Two 7 kg battery packs stand end to end in a drone's battery box, 12.5 mm apart, and the plate between them must also hold the turning bar that keeps both down. The packs are 186 mm high and stand on the box's tray; the side walls are 125 mm apart and 5 mm thick, with slots 10.4 mm wide and 40.4 mm high centred 50 and 130 mm above the tray. The bar turns on an M5 × 40 screw on the plate's centre line, its underside 0.5 mm above the packs, with 19.7 mm of bar and washers under the screw's head; the locknut is 8 mm across flats. If the aircraft tips over, the packs pull on the screw with 140 N. The plate must insulate and resist flame, and 80 are made a year.

Beside lithium packs I want an insulator that puts itself out, so this is flame-retardant ABS plate, cut by water jet: a laser would melt and char it at this thickness, and the fumes are poisonous. It is 10 mm thick, which fits the wall slots and leaves 1.25 mm to each pack.

The plate is 125 mm wide and 186.5 mm high, so the bar lies on its top edge just clear of the packs. Two tabs a side, 4 mm long and 40 mm high, are cemented into the walls.

The screw enters by a 5.5 mm hole drilled 12 mm into the top edge. Below it, an 8.3 mm wide slot takes the locknut and keeps it from turning. The nut's chamfered face may bear on a circle of only 6.9 mm, so at 140 N it presses on about 14 mm² with 10 MPa, a quarter of the 40 MPa or so at which ABS yields. A 75 × 126 mm window saves about 0.1 kg and leaves 18.5 mm of plate under the slot.

The part in OpenSCAD (millimetres):

```openscad
// Middle bulkhead, drawn lying flat with its height along y; the tray's top is at y = 125.

$fn = 96;

CLEAR = 5.5;  // M5
BOX_T = 5;
BOX_W = 125;
MIDDLE_T = 10;
TAB = 40;
TAB_L = 4;
TAB_Z = [175, 255, 345];
TRAY_Z = 120;
PACK = [123, 172, 186];
PACK_TOP = TRAY_Z + BOX_T + PACK[2];
LATCH_Z = PACK_TOP + 0.5;
NUT_SLOT = [8.3, 10];  // for the latch screw's locknut
NUT_SLOT_DOWN = 12;
eps = 0.01;

module rounded_rectangle(width, height, r) {
    offset(r = r)
        square([width - 2 * r, height - 2 * r], center = true);
}

module bulkhead_plate(top, thickness) {
    foot = TRAY_Z + BOX_T;
    linear_extrude(thickness)
        difference() {
            union() {
                translate([-BOX_W / 2, foot])
                    square([BOX_W, top - foot]);
                for (z = TAB_Z)
                    if (z < top)
                        translate([0, z])
                            square([BOX_W + 2 * TAB_L, TAB], center = true);
            }
            translate([0, (foot + PACK_TOP) / 2 - 10])
                rounded_rectangle(BOX_W - 50, PACK[2] - 60, 12);
        }
}

NUT_SEAT = LATCH_Z - NUT_SLOT_DOWN;

difference() {
    bulkhead_plate(LATCH_Z, MIDDLE_T);

    // locknut slot
    translate([-NUT_SLOT[0] / 2, NUT_SEAT - NUT_SLOT[1], -eps])
        cube([NUT_SLOT[0], NUT_SLOT[1], MIDDLE_T + 2 * eps]);

    // latch screw, from the top edge down to the slot
    translate([0, LATCH_Z + eps, MIDDLE_T / 2])
        rotate([90, 0, 0])
            cylinder(d = CLEAR, h = NUT_SLOT_DOWN + 2 * eps);
}
```
